Design the outer insulation at the outlet end of a small tube furnace. It also carries the low ends of three alumina tubes, 25 mm in diameter.

It stands on a flat board between side boards 260 apart, under a roof board 235 up. The hot lining's end and the steel casing are 95 apart. Datum: centre of the footprint, on the floor board, with x toward the hot side. At x = 0 the tube axes cross at heights of 117.0 (y = 0) and 75.4 (y = ±24). All three rise toward the hot side at 7°.

The inner face reaches about 1300 °C. Each tube bears down with up to 10 N, slides by about 5 mm as it heats, and must be drawn out lengthwise for service. 20 a year.

At 1300 °C and almost no load, class 1430 ceramic fibre board is enough; the costlier alumina grade isn't needed behind the hot lining. One block of 95 x 260 x 235 fills the space, so the only joints through to the casing are at its edges. It is sawn to size.

The tubes must slide, so the bores are 26 mm, 1 mm over the tube. A tube lies in the bottom of its bore, so the bores are set 0.5 mm above the tube axes. Without that shift the tubes would lie low. The gap stays small to hold back radiation.

The bores are drilled at 7° in a jig, since a level bore would have to be much wider to pass a sloping tube through 95 mm. About 22 mm of board remains between bores. Spread along 95 mm, 10 N is a negligible pressure even for soft board.

The part in OpenSCAD (millimetres):

```openscad
// Backing outlet end.

$fn = 96;

BACK = [0, 1, 0];

function row(count, pitch) = [for (k = [0 : count - 1]) (k - (count - 1) / 2) * pitch];

LENGTH = 1500;
DEPTH = 800;
SEAT_Z = 740;
STEP_X = 850;
MID_Y = DEPTH / 2;
BAY_X = (STEP_X + LENGTH) / 2;
SHEET = 1.5;
HEARTH_T = 3;
TUBE_D = 25;
TUBE_L = 1000;
TILT = 7;
TUBE_PITCH = 48;
TUBE_Z = 955;
TUBE_WAY = [cos(TILT), 0, sin(TILT)];
TUBE_DOWN = cross(BACK, TUBE_WAY);
TUBE_DROP = TUBE_PITCH * sin(60);
TUBES = concat(
    [[BAY_X, MID_Y, TUBE_Z]],
    [for (y = row(2, TUBE_PITCH)) [BAY_X, MID_Y + y, TUBE_Z - TUBE_DROP]]
);
ROOM_L = 290;
ROOM_W = 180;
ROOM_H = 155;
HOT_T = 40;
BACKING_T = 45;
BACKING_END = 95;
BACKING_BORE = TUBE_D + 1;
HOT_L = ROOM_L + 2 * HOT_T;
HOT_W = ROOM_W + 2 * HOT_T;
HOT_H = ROOM_H + 2 * HOT_T;
BEARER_H = 20;
LINING = [BAY_X, MID_Y, SEAT_Z + HEARTH_T + BEARER_H + SHEET];
BACKING_ENDS = [for (x = row(2, HOT_L + BACKING_END)) LINING + [x, 0, BACKING_T]];

// Passages for the three reactor tubes, in a piece that stands at origin.
module tube_bores(d, origin) {
    for (tube = TUBES)
        translate(tube - origin)
            rotate([0, 90 - TILT, 0])
                cylinder(h = TUBE_L, d = d, center = true);
}

module bored_wall(thickness, width, height, bore, origin) {
    difference() {
        translate([-thickness / 2, -width / 2, 0])
            cube([thickness, width, height]);
        tube_bores(bore, origin);
    }
}

origin = BACKING_ENDS[0];

bored_wall(BACKING_END, HOT_W, HOT_H, BACKING_BORE, origin + TUBE_DOWN * ((BACKING_BORE - TUBE_D) / 2));
```
